- Job: the long edge member of a 5 t transfer cart's welded frame. It carries the deck's edge and closes the frame along one side.
- Datum: cart centre line, mid-length and floor.
- The deck's underside is at 482 mm and its straight edge lies 750 mm from the centre line, over 1,320 mm either side of mid-length. Nothing may stand out beyond that edge.
- At both ends the edge members of the cut corners continue at 45 degrees, with the same section.
- Inner frame members, cut square, end 687 mm from the centre line and are welded on. They stand up to 340 mm apart.
- Posts for the side sheets are welded on from below at 322 mm.
- Load: up to 30 kN from the edge of a wide die, anywhere between two inner members.
- Indoors, painted with the frame. 120 a year.

The deck, the posts and the inner members leave a space 160 mm high and 63 mm wide. A rolled channel of 160 x 63 mm, 7 mm thick, fills it with nothing but saw cuts.

I turn its flanges outward. The web then gives the inner members a flat face to butt against, and the upper flange supports the deck right out to its edge.

The corner members turn off by 45 degrees, so each end is mitred at 22.5 degrees. The bar is 2,640 mm long at the flange tips and about 2,588 mm at the back of the web.

Taken as a point load in the widest gap, 30 kN × 340 mm/4 is 2.6 kNm. Over the channel's 87 cm³ that is 29 MPa, so plain S235 is ample for the channel as a beam, and it welds easily.

The upper flange as drawn is too weak for a die that bears on the deck's very edge. There 30 kN has a lever of 56 mm from the web, which makes 1.7 kNm. Even spread over the whole 340 mm, that is about 600 MPa in a 7 mm flange. If the 8 mm deck bends with it, the flange still sees about 240 MPa and the deck 280, and S235 yields at 235. Before the part is made, a flat bar of 146 x 8 mm must be added, welded in between the flange tips along the whole length and flush with them. Its own 28 cm³ carry the 2.6 kNm at about 90 MPa. The inner members end at the web, so the bar passes its load back through both flanges. Now held at both edges, each flange takes 15 kN on half the lever. That makes 0.42 kNm, or about 150 MPa over the 340 mm.

The model, in CadQuery:

```python
"""Side rim.

x runs along it from mid-length, y up from its mid-height, which is 402 mm above the floor,
and z outward from the back of the web, which is 687 mm from the cart's centre line.
"""

import math
import cadquery as cq

LENGTH = 3000
CORNER = 180
CHANNEL_H, CHANNEL_W, CHANNEL_T = 160, 63, 7  # the rolled section has no root radius or flange taper here
MITRE = 22.5
FLARE = math.tan(math.radians(MITRE))
SIDE_FACE = LENGTH - 2 * CORNER


def channel(w, h, t):
    return [(-w / 2, 0), (w / 2, 0), (w / 2, h), (w / 2 - t, h), (w / 2 - t, t), (t - w / 2, t), (t - w / 2, h), (-w / 2, h)]


def rim_back(face):
    return face - 2 * CHANNEL_W * FLARE


face = SIDE_FACE
back = rim_back(face) / 2

mitred = (
    cq.Workplane("XZ")
    .polyline([(-back, 0), (back, 0), (face / 2, CHANNEL_W), (-face / 2, CHANNEL_W)])
    .close()
    .extrude(CHANNEL_H, both=True)
)

bar = (
    cq.Workplane("YZ")
    .polyline(channel(CHANNEL_H, CHANNEL_W, CHANNEL_T))
    .close()
    .extrude(face / 2, both=True)
    .intersect(mitred)
)

result = bar
```
